Inside a benchtop machine the control gear sits on a raised shelf above the RF generator. Take x from the cabinet's middle, y from its front. Four pillars with M5 threads stand at x = 58 and 242, y = 100.5 and 392. The shelf carries rails and wire ducts on M4 screws (x = 42 and 130 at y = 158; 42 and 222 at 345; 50 and 210 at 80, 235 and 263) and a circuit board on M3 standoffs (x = 159.5 and 238.5, y = 113.5 and 208.5). Mains wires rise at x = 175, y = 402 through a grommet for a 20 mm hole. The gear weighs 25 N; allow 40 N at mid-span when plugs are pushed in. The room runs from x = 10 to 254 and y = 60 to 434, but a solenoid's top lies 25.6 mm below the shelf's top face, under its left edge. Dry indoor air; 200 a year.

This is a tray for light units, so one sheet of galvanised steel, 1.9 mm thick, is laser cut and folded. It needs no paint, and its zinc keeps a conducting surface for earthing.

The top measures 236 x 360 mm. Left flat, it would sag about 0.7 mm under 40 N between pillars 291.5 mm apart, so both long edges are folded down. The right lip is 24 mm deep. The left one is only 12, because 24 would pass the solenoid by less than 2 mm.

M4 would find fewer than three turns of thread in this sheet. The ten rail and duct points are therefore 5.4 mm holes for pressed-in nuts, and the four board points are 4.2 mm holes for pressed-in standoffs. Rails, ducts and board are then screwed on from above, before the deck is in the machine. The pillar holes are 6 mm, to take up the pillars' tolerance.

The model, in build123d:

```python
"""Control deck. Its top face is z = 0; x and y are the cabinet's."""

from build123d import *

def corners(a, b, at=(0, 0)):
    """The four corners of a rectangle with half sides a and b."""
    return [(at[0] + i * a, at[1] + j * b) for i, j in ((-1, -1), (1, -1), (1, 1), (-1, 1))]


def either_side(half, at=(0, 0)):
    return [(at[0] - half, at[1]), (at[0] + half, at[1])]


SHEET = 1.9
WIDE = {3: 4, 4: 5.5, 5: 6, 8: 9}  # clearance holes where welded or folded pieces meet
CLINCH = {3: (4.2, 6.3, 1.5), 4: (5.4, 7.9, 2), 5: (6.4, 8.7, 2)}  # clinch nuts: hole, body, height
BOARD_MARGIN = 4.5
DECK_X = (16, 252)
DECK_Y = (66, 426)
DECK_LIPS = (12, 24)
PILLARS = [(x, y) for x in (58, 242) for y in (100.5, 392)]  # the valve's coil and the generator slide out past them
DUCT_ROWS = (80, 235, 263)
DUCT_X = 130
DUCT_L = 220
DUCT_SCREW = 30
GROMMET_AT = (175, 402)
GROMMET_HOLE = 20
RAIL_SCREW = 20  # from its ends
CONTROL_RAIL, POWER_RAIL = (22, 158, 128), (22, 345, 220)  # left end, y, length
INTERFACE_BOARD, INTERFACE_BOARD_AT = (88, 104), (199, 161)


def folded(plane, t, *points):
    """The section of a sheet with square bends, from the corners of its middle line."""
    line = [Vector(p) for p in points]
    ways = [(b - a).normalized() for a, b in zip(line, line[1:])]
    left = [Vector(-w.Y, w.X) * (t / 2) for w in ways]
    shifts = [left[0], *(a + b for a, b in zip(left, left[1:])), left[-1]]
    outline = [p - s for p, s in zip(line, shifts)] + [p + s for p, s in zip(line, shifts)][::-1]
    with BuildSketch(plane) as section:
        Polygon(*[(p.X, p.Y) for p in outline], align=None)
        for corner, shift, a, b in zip(line[1:], shifts[1:], ways, ways[1:]):
            inward = shift * a.cross(b).Z
            fillet(section.vertices().sort_by_distance(corner - inward)[0], 2 * t)
            fillet(section.vertices().sort_by_distance(corner + inward)[0], t)
    return section.sketch


def round_bar(d, z0, z1, at=((0, 0),), mode=Mode.ADD):
    with Locations(*[(x, y, (z0 + z1) / 2) for x, y in at]):
        Cylinder(d / 2, abs(z1 - z0), mode=mode)


def bore(d, z0, z1, at=((0, 0),)):
    round_bar(d, z0, z1, at, Mode.SUBTRACT)


def board_holes(size, at=(0, 0)):
    return corners(size[0] / 2 - BOARD_MARGIN, size[1] / 2 - BOARD_MARGIN, at)


RAIL_FIXINGS = [p for x, y, long in (CONTROL_RAIL, POWER_RAIL) for p in either_side(long / 2 - RAIL_SCREW, (x + long / 2, y))]
DUCT_FIXINGS = [p for y in DUCT_ROWS for p in either_side(DUCT_L / 2 - DUCT_SCREW, (DUCT_X, y))]

(left, right), (front, rear), t = DECK_X, DECK_Y, SHEET
with BuildPart() as deck:
    extrude(folded(Plane.XZ.offset(-(front + rear) / 2), t, (left + t / 2, -DECK_LIPS[0]), (left + t / 2, -t / 2),
                   (right - t / 2, -t / 2), (right - t / 2, -DECK_LIPS[1])), amount=(rear - front) / 2, both=True)
    bore(WIDE[5], -t, 0, PILLARS)
    bore(GROMMET_HOLE, -t, 0, [GROMMET_AT])
    bore(CLINCH[4][0], -t, 0, RAIL_FIXINGS + DUCT_FIXINGS)
    bore(CLINCH[3][0], -t, 0, board_holes(INTERFACE_BOARD, INTERFACE_BOARD_AT))

result = deck.part
```
